- Job: keep water in a polisher's basin from running down the hole through which a swinging arm's pivot rises, and locate the basin sideways on that pivot.
- Datum: pivot axis, and the deck's top face, on which the basin lies.
- Basin floor: polypropylene plate, 15 mm thick, bored to suit this part and joined to it without leaks.
- Inside: a fixed bearing housing, 63.96 mm in diameter, rising to 80 mm. It is pushed up from below once the basin is in place.
- Outside: a skirt that turns with the arm, bore 79 mm, its lower edge at 70 mm.
- Above: the skirt's closed top, underside at 83 mm.
- If the drain blocks, water stands up to 45 mm.
- Slurry of pH 2 to 11 and spray, 20 to 50 °C. The basin slides a few millimetres as it warms; no other load.
- 30 a year.

The part is a plain upright tube, so it is sawn from polypropylene pipe, bored out on a lathe, and needs no tool of its own. Pipe of 75 mm is not stocked with a 5 mm wall: the SDR 11 pipe, with a 6.8 mm wall, is taken, and its 61.4 mm bore, too tight for the housing, is opened to 65 mm. Polypropylene stands the slurry and welds to the floor.

The 65 mm bore leaves 0.5 mm a side round the housing. That is loose enough for the housing to pass up through it and close enough to locate the basin. The basin then grows away from this point as it warms.

The outside is 75 mm, which leaves a 5 mm wall to weld to and 2 mm of air inside the turning skirt.

The tube starts flush with the floor's underside, so the weld has the full 15 mm of plate beside it. It ends at 76 mm: 31 mm above the highest water, 6 mm up inside the skirt, so that spray has to turn upward to get in, and 7 mm below the skirt's top.

CAD program (CadQuery, mm):

```python
"""Pivot collar."""

import cadquery as cq

PIVOT_COLLAR_D = 75
PIVOT_COLLAR_H = 76
COLLAR_T = 5

result = (
    cq.Workplane("XY")
    .circle(PIVOT_COLLAR_D / 2)
    .circle(PIVOT_COLLAR_D / 2 - COLLAR_T)
    .extrude(PIVOT_COLLAR_H)
)
```
